This link joins a robot's shoulder and elbow, whose parallel axes are 650 mm apart. Both reducers enter it from the same side. Measured from the shared joint plane, the shoulder's output is Ø135, ends 51 mm in and has six M14 threads in two rows 78 mm apart, pitch 29; the elbow's is Ø100, ends 48 mm in and has six M10, rows 54 apart, pitch 20. A steel plate lies under each row of screw heads, 28 mm wide and 5 thick at the shoulder, 20 wide and 4 thick at the elbow. The reducers' other halves turn against the link and have flanges of Ø190 and Ø145. Peak torques are 1,029 and 412 N m. A Ø28.5 conduit enters near the shoulder and leaves near the elbow. The link carries two nylon plugs on Ø6 stems at the shoulder, struck with 26 kN 112 mm from its axis, and a 20 mm wide stop block at the elbow, struck with 13 kN. Each kilogram loads the shoulder motor; splashed coolant; 1,000 a year.

Low mass and a conduit inside both call for a hollow link, so I sand cast it in A356 round a core, with 6 mm walls. The scoop in the outer face is only 1 mm deep, which leaves 5 mm; at 3 mm deep it would leave only 3 mm of wall in a strip up to 10 mm wide and 260 mm long, too thin to fill reliably if the core shifts. The narrowest closed section, about 140 × 104 mm, sees at most roughly 26 kN × 112 mm / 110 cm³ = 26 MPa, in an overrun, so strength doesn't set the wall.

Hubs of 102 and 78 mm radius reach over the reducers, with 1 mm left at the joint plane. Each recess steps down past the turning flange to a pilot 4 mm deep on the output. Both are milled in one set-up, which keeps the axes parallel. Under the screw heads' steel plates, which keep the heads from crushing the aluminium, the floors are 29 and 26 mm thick, and O-ring beds round the holes keep grease in.

On the outer face, an egg-shaped pocket at each end gives access to the screws and lets the conduit in and out.

Cast buttresses back the two plugs. The stop block gets a slot 8 mm deep in a thick pad, so that its walls take the blow.

The model, in FreeCAD:

```python
"""Upper arm. The Y axis is the shoulder's axis, J2; the elbow's, J3, lies 650 above it. The joint plane is y = -94, and the link lies on its -Y side."""

import math
import FreeCAD as App
import Part
from FreeCAD import Vector

ARM_L = 650  # J2 to J3
LIMITS = {"J2": (-70, 95)}
TAPER = 0.02  # draft of straight walls, 1 in 50
STOCK = 3  # left on cast faces for machining
LEAD = 0.5  # lead-in chamfers
PITCH = {3: 0.5, 4: 0.7, 5: 0.8, 6: 1, 8: 1.25, 10: 1.5, 12: 1.75, 14: 2}  # ISO 261, coarse
CLEAR = {3: 3.4, 4: 4.5, 5: 5.5, 6: 6.6, 8: 9, 10: 11, 14: 15.5, 16: 17.5}  # ISO 273, medium
ZERO_NOTCH = 5  # width and depth; with an axis at 0, a gauge blade enters the notches on both sides of its seam
SEAM = -94
J2_STOP_ANGLE = -36
J2_STOP_R = 102
J2_STOP_Y = -53
STOP_W = 20
STOP_T = 18
STOP_PITCH = 22
STOP_TAIL = 11
STOP_STEP = (40, 2)
STOP_PAD_W = 46
BUFFERS, BUFFER_STEM, OVERRUN = {"J2": (14, 30)}, (6, 10), 2  # diameter and length; degrees beyond the limits at which they are met
HUB_R, TOP_R = 102, 78
ARM_BACK_R, ARM_FRONT_R = 1130, -555  # the bow: a convex back and a concave front
ARM_FACE, ARM_INNER, ARM_PARTING, ARM_CREASE, ARM_OUTER = -95, -111, -116, -203, -215
ARM_WALL = 6
LOW_POCKET, TOP_POCKET = (81, (-47, 85), 42), (54, (-41, 575), 28)  # radius at the hub, centre and radius of the narrow end
LOW_FLOOR, LOW_BOSS, TOP_FLOOR, TOP_BOSS = -164, -174, -162, -168
ARM_BOSSES = [(x, z) for z in (169, 503) for x in (-26, -81)]
CLAMP_X, CLAMP_ZS, CLAMP, CLAMP_PITCH = -51, (134, 538), (72, 34, 14), 60  # conduit clamps
BUFFER_X, LUG_T, LUG_RIM = 49, 32, 2  # where a buffer meets the block; the cast lug behind it: thickness, and what stands over the buffer
J2_ZERO = (100.5, 144)
J3_ZERO = (77.5, 180)
J3_STOP, J3_STOP_SINK, ARM_FRONT_TAP_Y = (84, -136, -12), 8, -167
CORD = 2


def grid(xs, ys):
    return [(x, y) for x in xs for y in ys]


# cycloidal reducers 40E and 20E; flange: from, to, measured from the output face
RV_J2 = dict(od=190, screw=8, body=160, output=135, flange=(29, 51), bolts=grid((-39, 39), (-29, 0, 29)), bolt=14)
RV_J3 = dict(od=145, screw=6, body=121, output=100, flange=(28, 48), bolts=grid((-27, 27), (-20, 0, 20)), bolt=10)


def plane(origin, x_dir, z_dir):
    return App.Placement(origin, App.Rotation(x_dir, z_dir.cross(x_dir), z_dir, "ZXY"))


def right(y, x=0, z=0):
    return plane(Vector(x, y, z), Vector(1, 0, 0), Vector(0, -1, 0))


def left(y, x=0, z=0):
    return plane(Vector(x, y, z), Vector(1, 0, 0), Vector(0, 1, 0))


def front(x, y=0, z=0):
    return plane(Vector(x, y, z), Vector(0, 1, 0), Vector(1, 0, 0))


def shifted(at, x=0, y=0, z=0):
    """The plane moved along its own axes."""
    return at * App.Placement(Vector(x, y, z), App.Rotation())


def spun(at, angle):
    """The plane turned about its own normal."""
    return at * App.Placement(Vector(), App.Rotation(Vector(0, 0, 1), angle))


def radial(angle, r, y, x=0, z=0):
    """A plane that looks away from an axis along y, at an angle above +x; its own x points to -y."""
    way = Vector(math.cos(math.radians(angle)), 0, math.sin(math.radians(angle)))
    return plane(Vector(x, y, z) + way * r, Vector(0, -1, 0), way)


def placed(shape, at):
    return shape.transformed(at.toMatrix())


def turned(profile, at=App.Placement()):
    """A profile of (radius, height) turned about the normal of a plane, solid to the axis."""
    points = [Vector(r, 0, z) for r, z in [(0, profile[0][1]), *profile, (0, profile[-1][1])]]
    face = Part.Face(Part.makePolygon(points + points[:1]))
    return placed(face.revolve(Vector(0, 0, 0), Vector(0, 0, 1), 360), at)


def rod(d, start, end, at):
    return placed(Part.makeCylinder(d / 2, end - start, Vector(0, 0, start)), at)


def stack(outline, levels, at):
    """A solid through one outline at several (height, inset): drafted walls and chamfers."""
    return Part.makeLoft([placed(outline(inset), shifted(at, z=z)) for z, inset in levels], True, True)


def rounded(points, r, inset=0.0):
    """Outline of a convex polygon with round corners, drawn in by an inset."""
    corners = []
    for i, p in enumerate(points):
        u = (points[i - 1] - p).normalize()
        v = (points[(i + 1) % len(points)] - p).normalize()
        half = u.getAngle(v) / 2
        centre = p + (u + v).normalize() * (r / math.sin(half))
        reach = r / math.tan(half)
        ways = (p + u * reach - centre, p - centre, p + v * reach - centre)
        corners.append([centre + way.normalize() * (r - inset) for way in ways])
    edges = []
    for i, corner in enumerate(corners):
        edges += [Part.LineSegment(corners[i - 1][2], corner[0]).toShape(), Part.Arc(*corner).toShape()]
    return Part.Wire(edges)


def oblong(w, h, r, x=0, y=0):
    """Outline of a rectangle with round corners, as a function of its inset."""
    points = [Vector(x + i * w / 2, y + j * h / 2, 0) for i, j in ((-1, -1), (1, -1), (1, 1), (-1, 1))]
    return lambda inset=0.0: rounded(points, r, inset)


def link(a, ra, b, rb, r_left, r_right):
    """Two circles joined by two tangent arcs; a negative radius makes that side hollow."""
    a, b = Vector(a[0], a[1], 0), Vector(b[0], b[1], 0)
    span, along = (b - a).Length, (b - a).normalize()
    sides = []
    for r, side in ((r_left, 1), (r_right, -1)):
        p, q = abs(r - ra), abs(r - rb)
        t = (p * p - q * q + span * span) / (2 * span)
        centre = a + along * t - Vector(-along.y, along.x, 0) * (side * math.copysign(math.sqrt(p * p - t * t), r))
        sides.append([centre + (v - centre).normalize() * abs(r) for v in (a, (a + b) * 0.5, b)])
    one, other = sides
    arcs = (other, (other[2], b + along * rb, one[2]), one[::-1], (one[0], a - along * ra, other[0]))
    return Part.Wire([Part.Arc(*arc).toShape() for arc in arcs])


def bore(at, steps, clear=2 * STOCK):
    """Steps in line, each (diameter, depth), with LEAD as a third figure on a seat. A depth of 0 is a faced ring or spot face."""
    profile, top = [], clear
    for d, depth, *lead in steps:
        if lead:
            profile += [(d / 2 + LEAD, top), (d / 2, top - LEAD)]
        else:
            profile.append((d / 2, top))
        profile.append((d / 2, -depth))
        top = -depth
    return turned(profile, at)


def flat(at, outline, clear=2 * STOCK):
    """A milled face, or the floor of a pocket."""
    return placed(Part.Face(outline).extrude(Vector(0, 0, clear)), at)


def drilled(at, points, profile):
    """One turned profile at each hole of a pattern."""
    return [turned(profile, shifted(at, x, y)) for x, y in points]


def holes(at, points, d, depth, sink=()):
    """Drilled holes; sink is a counterbore (diameter, depth)."""
    mouth = [(sink[0] / 2, 1), (sink[0] / 2, -sink[1]), (d / 2, -sink[1])] if sink else [(d / 2, 1)]
    return drilled(at, points, [*mouth, (d / 2, -depth)])


def taps(at, points, d, depth, through=False, fine=0, passage=0):
    """Tapped holes. Blind ones are drilled three pitches deeper than their thread, or as deep as the passage behind them."""
    pitch = fine or PITCH[d]
    core = (d - pitch) / 2
    profile = [(d / 2, 1), (d / 2, -depth)]
    if not through:
        profile += [(core, -depth), (core, -(passage or depth + 3 * pitch))]
    if passage:
        profile.append((0.1, -passage - 0.6 * core))
    return drilled(at, points, profile)


def reamed(at, d, depth):
    """A blind hole reamed H7. The drill goes 1 mm further."""
    r = d / 2
    return turned([(r, 1), (r, -depth), (r - 0.1, -depth), (r - 0.1, -depth - 1)], at)


def notch(at, r, angle, depth=ZERO_NOTCH):
    """A zeroing notch: a slot that ends round at radius r, and runs out through the rim at an angle."""
    w = ZERO_NOTCH / 2
    end = Part.Arc(Vector(r, w, 0), Vector(r - w, 0, 0), Vector(r, -w, 0)).toShape()
    sides = Part.makePolygon([Vector(r, -w, 0), Vector(r + 3 * w, -w, 0), Vector(r + 3 * w, w, 0), Vector(r, w, 0)])
    slot = Part.Face(Part.Wire([end, *sides.Edges]))
    return placed(slot.extrude(Vector(0, 0, -depth - 1)), shifted(spun(at, angle), z=1))


DOWELS = {"J2": (8, 20, 52, 65), "J3": (6, 16, 37, 62)}  # diameter, length, radius and angle


def dowel_hole(joint, face):
    """For a pin that clocks a bolted joint: half of it lies on each side of the joint's face."""
    d, length, r, angle = DOWELS[joint]
    return reamed(shifted(spun(face, angle), r), d, length / 2)


def grease_port(at, passage, points):
    return taps(at, points, 10, 11, fine=1, passage=passage)  # for a plug DIN 908 M10x1


def stop_slot(at, depth):
    """Its walls take the blow on a stop block; the screws only hold the block in."""
    start, end = -STOP_TAIL - 1, STOP_STEP[0] + 10
    return flat(at, oblong(end - start, STOP_W + 0.1, 5.5, (start + end) / 2)(), depth + 1)


def lug_faces(joint, block):
    """Where a joint's two buffers stand on its turning link, so that each meets one side of the block's nose squarely. z points to the block, x away from the axis."""
    faces = []
    for limit, side in zip(LIMITS[joint], (-1, 1)):
        met = App.Placement(Vector(), App.Rotation(Vector(0, 1, 0), -limit - side * OVERRUN)) * block
        middle = met.multVec(Vector(BUFFER_X, -side * (STOP_W / 2 + BUFFERS[joint][1]), (STOP_STEP[1] + STOP_T) / 2))
        faces.append(plane(middle, met.Rotation.multVec(Vector(0, 0, 1)), met.Rotation.multVec(Vector(0, side, 0))))
    return faces


def lug(joint, face, levels):
    """The cast buttress behind a buffer, through levels of (y, inset)."""
    top, back = BUFFERS[joint][0] / 2 + LUG_RIM, face.Rotation.multVec(Vector(0, 1, 0)).y
    points = [Vector(x, back * y, 0) for x, y in ((top, 0), (top, LUG_T / 3), (-LUG_T / 2, LUG_T), (-2.5 * LUG_T, LUG_T), (-2.5 * LUG_T, 0))]
    at = plane(Vector(face.Base.x, 0, face.Base.z), face.Rotation.multVec(Vector(1, 0, 0)), Vector(0, 1, 0))
    return stack(lambda inset: rounded(points, 3, inset), levels, at)


def buffer_seat(face, draw):
    """The hole for a buffer's stem, square to the lug's drafted face. draw: the way along y in which the lug narrows."""
    z_dir = (face.Rotation.multVec(Vector(0, 0, 1)) + Vector(0, draw * TAPER, 0)).normalize()
    return reamed(plane(face.Base, face.Rotation.multVec(Vector(1, 0, 0)), z_dir), BUFFER_STEM[0], BUFFER_STEM[1] + 2)


def output_steps(rv, face_d):
    """The recess that goes over a cycloidal reducer and its screws, and centres on its output."""
    depth = rv["flange"][1] + ARM_FACE - SEAM
    return [(face_d, 0), (rv["od"] + 2, depth - rv["flange"][0] + rv["screw"] + 2), (rv["body"] + 4, depth - 4), (rv["output"], depth, LEAD)]


def screw_seals(rv, floor):
    """A bed for an O-ring round each output screw, which keeps the grease out of its hole."""
    return holes(floor, rv["bolts"], rv["bolt"] + 7, 0.75 * CORD)


LOW_AT, TOP_AT = left(ARM_FACE), left(ARM_FACE, 0, ARM_L)
LOW_STEPS, TOP_STEPS = output_steps(RV_J2, 2 * HUB_R + 4), output_steps(RV_J3, 2 * TOP_R + 24)
LOW_SEAT, TOP_SEAT = bore(LOW_AT, LOW_STEPS), bore(TOP_AT, TOP_STEPS)
LOW_SEAT_FLOOR, TOP_SEAT_FLOOR = shifted(LOW_AT, z=-LOW_STEPS[-1][1]), shifted(TOP_AT, z=-TOP_STEPS[-1][1])
SCREW_SEALS = screw_seals(RV_J2, LOW_SEAT_FLOOR) + screw_seals(RV_J3, TOP_SEAT_FLOOR)
ARM_DOWELS = [dowel_hole("J2", LOW_SEAT_FLOOR), dowel_hole("J3", TOP_SEAT_FLOOR)]
ARM_NOTCHES = [notch(at, r, -angle) for at, (r, angle) in ((LOW_AT, J2_ZERO), (TOP_AT, J3_ZERO))]
LOW_FACE_AT, LOW_FACE_D = right(LOW_BOSS), 134
TOP_FACE_AT, TOP_FACE_D = right(TOP_BOSS, 0, ARM_L), 94
LOW_FACE, TOP_FACE = bore(LOW_FACE_AT, [(LOW_FACE_D, 0)]), bore(TOP_FACE_AT, [(TOP_FACE_D, 0)])
LOW_HOLES = holes(LOW_FACE_AT, RV_J2["bolts"], CLEAR[RV_J2["bolt"]], 30)
TOP_HOLES = holes(TOP_FACE_AT, RV_J3["bolts"], CLEAR[RV_J3["bolt"]], 27)
J2_GREASE, J3_GREASE = grease_port(LOW_FACE_AT, 30, [(0, -42)]), grease_port(TOP_FACE_AT, 27, [(0, 30)])
ARM_BOSS_TAPS = taps(right(ARM_OUTER - 3), ARM_BOSSES, 6, ARM_WALL + 4, through=True)
CLAMP_HOLES = holes(right(ARM_OUTER), grid((CLAMP_X - CLAMP_PITCH / 2, CLAMP_X + CLAMP_PITCH / 2), CLAMP_ZS), CLEAR[5], ARM_WALL + 1, (10, 3))
ARM_DRAINS = holes(left(ARM_INNER), [(-68, -95), (-44, -108), (-54, -570), (-38, -562)], 6.6, ARM_WALL + 1)  # they also take the fixture's screws
J3_STOP_AT = front(J3_STOP[0], J3_STOP[1], ARM_L + J3_STOP[2])
J3_STOP_FLAT = stop_slot(J3_STOP_AT, J3_STOP_SINK)
J3_STOP_PAD = flat(shifted(J3_STOP_AT, z=J3_STOP_SINK), oblong(74, STOP_PAD_W + 12, 2, 15)())
J3_STOP_TAPS = taps(J3_STOP_AT, grid((0, STOP_PITCH), (0,)), 8, 16)
J2_LUGS = lug_faces("J2", radial(J2_STOP_ANGLE, J2_STOP_R, J2_STOP_Y))
J2_BUFFER_SEATS = [buffer_seat(face, 1) for face in J2_LUGS]
ARM_FRONT_TAP = taps(front(TOP_R, ARM_FRONT_TAP_Y, ARM_L), [(0, 0)], 6, 15, through=True)


def arm_outline(inset, bevel=0.0):
    """The bowed outline; bevel draws its two long sides in further, most in the middle."""
    return link((0, 0), HUB_R - inset, (0, ARM_L), TOP_R - inset, ARM_BACK_R - inset + 24 * bevel, ARM_FRONT_R - inset + 6 * bevel)


def arm_loft(layers):
    return Part.makeLoft([placed(arm_outline(inset, bevel), right(y)) for y, inset, bevel in layers], True, True)


def pocket_outline(pocket, z):
    r, centre, r_end = pocket
    return lambda inset: link((0, z), r - inset, centre, r_end - inset, 300 - inset, 300 - inset)


def arm_casting():
    arm = arm_loft(((ARM_INNER, 4, 0), (ARM_PARTING, 0, 0), (ARM_CREASE, 1.8, 0), (ARM_OUTER, 10, 12)))
    for r, z in ((HUB_R, 0), (TOP_R, ARM_L)):  # collars over the reducers
        arm = arm.fuse(turned([(r - 0.2, ARM_PARTING), (r - 0.7, ARM_FACE + STOCK)], left(0, 0, z)))
    for face in J2_LUGS:
        arm = arm.fuse(lug("J2", face, [(ARM_PARTING - 20, 2), *[(y, TAPER * (y - face.Base.y)) for y in (ARM_PARTING, ARM_FACE)]]))
    pad = right(ARM_PARTING, J3_STOP[0] + J3_STOP_SINK + STOCK - 15, ARM_L + J3_STOP[2])
    arm = arm.fuse(stack(oblong(30, STOP_PAD_W, 3), [(ARM_PARTING - ARM_FACE + 1, 0.5), (0, 0), (40, 0.9)], pad))
    arm = arm.fuse([turned([(12.5, -4), (11, 0)], right(ARM_OUTER - 3, x, z)) for x, z in ARM_BOSSES])
    # the long shallow scoop on the outer face: 1 deep, so that 5 of the wall is left over the core
    scoop = [placed(link((-55, start), r, (-53, 690 - start), r, back, -9000), right(ARM_OUTER + depth))
             for depth, start, r, back in ((1, 215, 1, 900), (-0.5, 182, 5, 720))]
    return arm.cut(Part.makeLoft(scoop, True, True))


def arm_recess(at, steps):
    """A reducer's recess as cast."""
    profile, top = [], 2 * STOCK
    for d, depth, *_ in steps[1:]:
        profile += [(d / 2 - STOCK, top), (d / 2 - STOCK - 0.03 * (top + depth), STOCK - depth)]
        top = STOCK - depth
    return turned(profile, at)


def arm_core():
    core = arm_loft(((ARM_INNER - ARM_WALL, ARM_WALL + 3, 0), (ARM_INNER - ARM_WALL - 3, ARM_WALL, 0),
                     (ARM_CREASE + 5, ARM_WALL + 1.6, 0), (ARM_OUTER + ARM_WALL, 14, 10)))
    for r, z, pocket, floor, face_at, d in ((HUB_R, 0, LOW_POCKET, LOW_FLOOR, LOW_FACE_AT, LOW_FACE_D),
                                            (TOP_R, ARM_L, TOP_POCKET, TOP_FLOOR, TOP_FACE_AT, TOP_FACE_D)):
        core = core.cut(rod(2 * r + 2, ARM_OUTER, 0, left(0, 0, z)))
        core = core.fuse(stack(pocket_outline(pocket, z), [(-floor, 5), (4 - floor, 1.5), (-ARM_OUTER + 1, 0)], right(0)))
        rim = pocket_outline(pocket, z)(0)
        for tip in rim.section(Part.makeCircle(r + 1, Vector(0, z, 0))).Vertexes:  # blunts the hub's wall where the pocket runs through it
            core = core.fuse(rod(18, -floor, -ARM_OUTER - ARM_WALL, right(0, tip.X, tip.Y)))
        if pocket is TOP_POCKET:  # the hub is hollow behind the pocket's lip
            hollow = [(r - 16, -floor), (r - 9, 7 - floor), (r - 9, -ARM_CREASE - 4), (r - 18, -ARM_OUTER - 7)]
            core = core.fuse(turned(hollow, spun(right(0, 0, z), 90)))
        core = core.cut(turned([(d / 2 - 1, -12), (d / 2 - 3, STOCK)], face_at))  # boss under the screw heads
    for z, inward in zip(CLAMP_ZS, (1, -1)):  # a conduit clamp is slid in from its pocket until its feet meet these two blocks
        for side in (1, -1):
            at = left(ARM_OUTER + ARM_WALL, CLAMP_X + side * CLAMP_PITCH / 2, z + inward * (CLAMP[2] / 2 + 5))
            core = core.cut(stack(oblong(14, 8, 2), [(-2, 0), (8, 0.3)], at))
    return core


arm = arm_casting()
arm = arm.cut([arm_core(), arm_recess(LOW_AT, LOW_STEPS), arm_recess(TOP_AT, TOP_STEPS)])
for tools in (LOW_SEAT, LOW_FACE, LOW_HOLES, J2_GREASE, TOP_SEAT, TOP_FACE, TOP_HOLES, J3_GREASE,
              ARM_BOSS_TAPS, ARM_DRAINS, CLAMP_HOLES, J3_STOP_PAD, J3_STOP_FLAT, J3_STOP_TAPS, ARM_FRONT_TAP,
              SCREW_SEALS, ARM_DOWELS, ARM_NOTCHES, J2_BUFFER_SEATS):
    arm = arm.cut(tools)

result = arm.removeSplitter()
Part.show(result)
```
